This is the body of an air gripper, and its cylinder; 10,000 a year. X runs across, Y through, heights from the base. A 25 mm piston rises 7.7 mm until its bumper meets an end wall at 35.6; its 13.92 mm rod needs a 20 x 2.25 seal. A 26 mm circlip holds the cover from 3.2 to 10.2. Two levers, 10.6 wide, swing on 5 mm pins at X ±16, height 55.2, locked by M3 screws. A rail sits at 64: M4 at ±22, ±12.5; 3 mm dowels at 0, ±11.8. Mounting: 26 mm boss, under 2 high; M6 at (20, 11), (-20, -11) below; at X ±18, height 30 through the faces, passing M5; at Y ±11, height 36.5 on the left. M5 ports, right: Y -10, height 9; Y 10, height 24. Switches: 4 mm round; T-groove 5.2/7.4. Air 7 bar.

The switch grooves run the full height, so an extruded 6063-T6 profile of 52 x 33.5 mm gives all six without cutting. Lengths of 64 mm are sawn off, bored, milled and hard anodised, and the piston seal and rod run directly on that surface.

The round grooves leave 2.3 mm to the bore, and 1.8 mm at the undercut round the lower airway. At 7 bar the hoop stress there is 0.7 × 12.95/1.8 = 5 MPa.

The piston goes in from the base. A 20° cone leads its seal from the 26 mm recess into the bore, and the lower airway opens into a 25.9 mm undercut, so that the seal meets no sharp hole.

An 11 mm slot from height 47 upward, open at both sides, takes the levers with 0.4 mm to spare. The cheeks beside it hold pivot pins, set screws and dowels. The face holes are 5.1 mm, which passes an M5 bolt and still suits an M6 thread.

The model, in FreeCAD:

```python
"""Body."""

import math

import FreeCAD as App
import Part
from FreeCAD import Vector

PITCH = {2: 0.4, 3: 0.5, 4: 0.7, 5: 0.8, 6: 1.0}  # ISO metric coarse
RUN_OUT = 2.5  # pitches drilled beyond a blind thread
MOUTH = 0.2  # chamfer at a thread's mouth
LEAD_IN = 0.3
DRILL_POINT = 140
BODY_W, BODY_T, BODY_H = 52, 33.5, 64
BODY_CORNER, BODY_EDGE = 1, 0.2
ROUND_GROOVE_D, ROUND_GROOVE_MOUTH = 4.3, 3.2  # for 4 mm round cylinder switches
ROUND_GROOVE_X, ROUND_GROOVE_Y = 9.5, 14
GROOVE_LIP = 0.5
T_MOUTH = 5.2  # for square cylinder switches
T_NECK, T_WIDTH, T_DEPTH, T_CORNER = 3.5, 7.4, 11, 0.5
SLOT_W, SLOT_Z, SLOT_EDGE = 11, 47, 0.4
MOUNT_M, MOUNT_DEPTH = 6, 10  # M6 mounting threads
FACE_HOLE_X, FACE_HOLE_Z = 18, 30
FACE_HOLE_CORE = 5.1  # passes an M5 bolt, within the 6H core limit of M6
SIDE_HOLE_Y, SIDE_HOLE_Z = 11, 36.5
BASE_HOLE_X, BASE_HOLE_Y, BASE_DEPTH = 20, 11, 12
PORT_M, PORT_Y, OPEN_PORT_Z, CLOSE_PORT_Z = 5, 10, 9, 24  # M5 x 0.8 air ports
PORT_DEPTH, AIRWAY_D, AIRWAY_DEPTH = 5, 1.8, 20.5
BORE, ROD_BORE, STROKE = 25, 14, 7.7
RECESS_D, RECESS_H = 26, 2  # locating recess, 26 +0.05/0
RECESS_BORED = RECESS_D + 0.04  # hard anodising closes it by 0.025
BORE_RAMP, BACK_RAMP = 20, 30  # degrees of the cones that lead the seals into the bore and out of it
UNDERCUT_D, UNDERCUT_W = 25.9, 2  # keeps the lower airway's edge off the piston seal as it goes in
CLIP_GROOVE_D, CLIP_GROOVE_W, CLIP_T = 27.2, 1.4, 1.2  # DIN 472 for a 26 bore, 1.3 H13 wide once anodised
SEAL_DEPTH, SEAL_GROOVE_W = 3.1, 2.6  # grooves of piston seal and rod seal, from the face they slide on: 10% squeeze
ROD_SEAL_LAND = 2.5
SLIP = 0.06  # taken off a spigot
COVER_FLANGE = 0.5
COVER_H = 7
COVER_PLAY = 0.25  # it can be pushed this much deeper, onto its cone, while the circlip snaps in
PISTON_H = 6
MAGNET_H = 4
WASHER_T, WASHER_SQUEEZE = 1.5, 0.3
HUB_H = MAGNET_H + WASHER_T - WASHER_SQUEEZE
RETAINER_H = 3.5
BUMPER_H = 3
PIVOT_X = 16
PIVOT_Z = 55.2
PIVOT_D = 5
PIVOT_EDGE = 0.1
SET_M = 3
SET_Y = 11
COVER_Z = RECESS_H + CLIP_T
RAMP_TAPER, BACK_TAPER = 2 * math.tan(math.radians(BORE_RAMP)), 2 * math.tan(math.radians(BACK_RAMP))
RAMP_Z = COVER_Z + COVER_FLANGE + COVER_PLAY - (RECESS_BORED - RECESS_D + SLIP) / RAMP_TAPER
PISTON_Z = COVER_Z + COVER_H
RETAINER_Z = PISTON_Z + PISTON_H + HUB_H
ROD_Z = RETAINER_Z + RETAINER_H
BORE_END = ROD_Z + BUMPER_H + STROKE
ROD_SEAL_Z = BORE_END + ROD_SEAL_LAND
ROD_D = ROD_BORE - 0.08
ROD_GROOVE_D = ROD_D + 2 * SEAL_DEPTH
PRESS = 0.02
RAIL_M, RAIL_SCREW_X, RAIL_SCREW_Y = 4, 22, 12.5
RAIL_THREAD = 9.5
DOWEL_D = 3
DOWEL_Y = 11.8
DOWEL_SEAT = 6  # depth in the body
SIDES = (1, -1)
RAIL_SCREWS = [(i * RAIL_SCREW_X, j * RAIL_SCREW_Y) for i in SIDES for j in (i, -i)]
DOWELS = [(0, j * DOWEL_Y) for j in SIDES]
SET_SCREWS = [(i * PIVOT_X, i * SET_Y) for i in SIDES]
BASE_HOLES = [(i * BASE_HOLE_X, i * BASE_HOLE_Y, 0) for i in SIDES]
SIDE_HOLES = [(-BODY_W / 2, j * SIDE_HOLE_Y, SIDE_HOLE_Z) for j in SIDES]
PORTS = [(BODY_W / 2, -PORT_Y, OPEN_PORT_Z), (BODY_W / 2, PORT_Y, CLOSE_PORT_Z)]
FACE_HOLES = {j: [(i * FACE_HOLE_X, j * BODY_T / 2, FACE_HOLE_Z) for i in SIDES] for j in SIDES}
PIVOT_HOLES = {j: [(i * PIVOT_X, j * BODY_T / 2, PIVOT_Z) for i in SIDES] for j in SIDES}


def at_height(points, z):
    return [(x, y, z) for x, y in points]


def point_length(d):
    return d / 2 / math.tan(math.radians(DRILL_POINT / 2))


def drilled_holes(part, points, outward, d, depth, mouth=0, point=True):
    """The part with holes, with a chamfered mouth and the drill's point."""
    inward = Vector(*outward) * -1
    for p in points:
        start = Vector(*p)
        part = part.cut(Part.makeCylinder(d / 2, depth, start, inward))
        if mouth:
            part = part.cut(Part.makeCone(d / 2 + mouth, d / 2, mouth, start, inward))
        if point:
            part = part.cut(Part.makeCone(d / 2, 0, point_length(d), start + inward * depth, inward))
    return part


def tapped_holes(part, points, outward, size, depth, blind=True):
    """Threads at their major diameter, with the tap drill's run-out below."""
    part = drilled_holes(part, points, outward, size, depth, MOUTH, point=False)
    if blind:
        part = drilled_holes(part, points, outward, size - PITCH[size], depth + RUN_OUT * PITCH[size])
    return part


def turned(profile):
    """Turned shape from its (diameter, height) corners."""
    corners = [(0, profile[0][1])] + profile + [(0, profile[-1][1])]
    points = [Vector(d / 2, 0, z) for d, z in corners]
    section = Part.Face(Part.makePolygon(points + points[:1]))
    return section.revolve(Vector(0, 0, 0), Vector(0, 0, 1), 360)


def flare(side):
    """Cutter that chamfers the mouth of the lever slot, on the right or left end."""
    x = BODY_W / 2 - SLOT_EDGE
    width = SLOT_W + 2 * SLOT_EDGE
    height = 2 * (BODY_H - SLOT_Z + SLOT_EDGE)
    mouth = Part.makeBox(2 * SLOT_EDGE, width, height, Vector(x, -width / 2, BODY_H - height / 2))
    corners = [e for e in mouth.Edges if abs(e.Length - 2 * SLOT_EDGE) < 0.01]
    mouth = mouth.makeFillet(LEAD_IN + SLOT_EDGE, corners)
    inner = [e for e in mouth.Edges if abs(e.CenterOfMass.x - x) < 0.01]
    mouth = mouth.makeChamfer(SLOT_EDGE, inner)
    return mouth if side > 0 else mouth.rotated(Vector(0, 0, 0), Vector(0, 0, 1), 180)


def fillet_uprights(part, radius, chosen):
    """Rounds the upright edges whose centres are chosen."""
    uprights = [e for e in part.Edges if abs(e.CenterOfMass.z - BODY_H / 2) < 0.01]
    return part.makeFillet(radius, [e for e in uprights if chosen(e.CenterOfMass)])


def extruded_body():
    """The extruded profile, with its six switch grooves."""
    up = Vector(0, 0, BODY_H)
    part = Part.makeBox(BODY_W, BODY_T, BODY_H, Vector(-BODY_W / 2, -BODY_T / 2, 0))
    part = fillet_uprights(part, BODY_CORNER, lambda c: True)

    half = ROUND_GROOVE_MOUTH / 2
    lip_y = ROUND_GROOVE_Y + math.sqrt((ROUND_GROOVE_D / 2) ** 2 - half ** 2)
    for i in SIDES:
        for j in SIDES:
            x = i * ROUND_GROOVE_X
            left, right = Vector(x - half, j * lip_y, 0), Vector(x + half, j * lip_y, 0)
            bottom = Vector(x, j * (ROUND_GROOVE_Y - ROUND_GROOVE_D / 2), 0)
            outside = j * (BODY_T - ROUND_GROOVE_Y)
            arc = Part.Arc(left, bottom, right).toShape()
            mouth = Part.makePolygon([right, Vector(x + half, outside, 0), Vector(x - half, outside, 0), left])
            part = part.cut(Part.Face(Part.Wire([arc] + mouth.Edges)).extrude(up))
    part = fillet_uprights(
        part, GROOVE_LIP, lambda c: abs(abs(abs(c.x) - ROUND_GROOVE_X) - ROUND_GROOVE_MOUTH / 2) < 0.01
    )

    face, neck, floor = BODY_W / 2, BODY_W / 2 - T_NECK, BODY_W / 2 - T_DEPTH
    t_half = [(face, T_MOUTH / 2), (neck, T_MOUTH / 2), (neck, T_WIDTH / 2), (floor, T_WIDTH / 2)]
    for i in SIDES:
        points = [Vector(i * x, y, 0) for x, y in t_half] + [Vector(i * x, -y, 0) for x, y in reversed(t_half)]
        part = part.cut(Part.Face(Part.makePolygon(points + points[:1])).extrude(up))
    return fillet_uprights(part, T_CORNER, lambda c: abs(c.y) < T_WIDTH)


CYLINDER_PROFILE = [
    (RECESS_BORED + 2 * LEAD_IN, 0), (RECESS_BORED, LEAD_IN), (RECESS_BORED, RAMP_Z),
    (BORE, RAMP_Z + (RECESS_BORED - BORE) / RAMP_TAPER), (BORE, BORE_END),
    (ROD_BORE + 2 * LEAD_IN, BORE_END), (ROD_BORE, BORE_END + LEAD_IN), (ROD_BORE, BODY_H),
]


def undercut_profile(start_d=BORE):
    """The groove that the lower airway opens into, with its two cones drawn from start_d."""
    low, high, rise = OPEN_PORT_Z - UNDERCUT_W / 2, OPEN_PORT_Z + UNDERCUT_W / 2, UNDERCUT_D - start_d
    return [(start_d, low - rise / BACK_TAPER), (UNDERCUT_D, low), (UNDERCUT_D, high), (start_d, high + rise / RAMP_TAPER)]


body = extruded_body()
ends = [e for e in body.Edges if abs(e.CenterOfMass.z - BODY_H / 2) > BODY_H / 2 - 0.01]
body = body.makeChamfer(BODY_EDGE, ends)
# Cylinder, undercut, circlip groove and rod seal groove
body = body.cut(turned(CYLINDER_PROFILE))
body = body.cut(turned(undercut_profile()))
body = body.cut(Part.makeCylinder(CLIP_GROOVE_D / 2, CLIP_GROOVE_W, Vector(0, 0, COVER_Z - CLIP_T)))
body = body.cut(Part.makeCylinder(ROD_GROOVE_D / 2, SEAL_GROOVE_W, Vector(0, 0, ROD_SEAL_Z)))
# Lever slot, chamfered where the levers go in
body = body.cut(Part.makeBox(BODY_W, SLOT_W, BODY_H - SLOT_Z, Vector(-BODY_W / 2, -SLOT_W / 2, SLOT_Z)))
for i in SIDES:
    body = body.cut(flare(i))
# Wide faces: pivot holes, and mounting threads whose cores pass M5 bolts
for j in SIDES:
    body = drilled_holes(body, PIVOT_HOLES[j], (0, j, 0), PIVOT_D, BODY_T / 2, PIVOT_EDGE, point=False)
    body = tapped_holes(body, FACE_HOLES[j], (0, j, 0), MOUNT_M, MOUNT_DEPTH, blind=False)
body = drilled_holes(body, FACE_HOLES[1], (0, 1, 0), FACE_HOLE_CORE, BODY_T, point=False)
# Mounting threads of the base and the narrow face
body = tapped_holes(body, BASE_HOLES, (0, 0, -1), MOUNT_M, BASE_DEPTH)
body = tapped_holes(body, SIDE_HOLES, (-1, 0, 0), MOUNT_M, MOUNT_DEPTH)
# Ports and their airways to the two ends of the bore
body = tapped_holes(body, PORTS, (1, 0, 0), PORT_M, PORT_DEPTH)
body = drilled_holes(body, PORTS, (1, 0, 0), AIRWAY_D, AIRWAY_DEPTH)
# Top face: rail screws, dowels and the pivots' set screws
body = tapped_holes(body, at_height(RAIL_SCREWS, BODY_H), (0, 0, 1), RAIL_M, RAIL_THREAD)
body = drilled_holes(body, at_height(DOWELS, BODY_H), (0, 0, 1), DOWEL_D - PRESS, DOWEL_SEAT, LEAD_IN)
body = tapped_holes(body, at_height(SET_SCREWS, BODY_H), (0, 0, 1), SET_M, BODY_H - PIVOT_Z, blind=False)

result = body.removeSplitter()
Part.show(result)
```
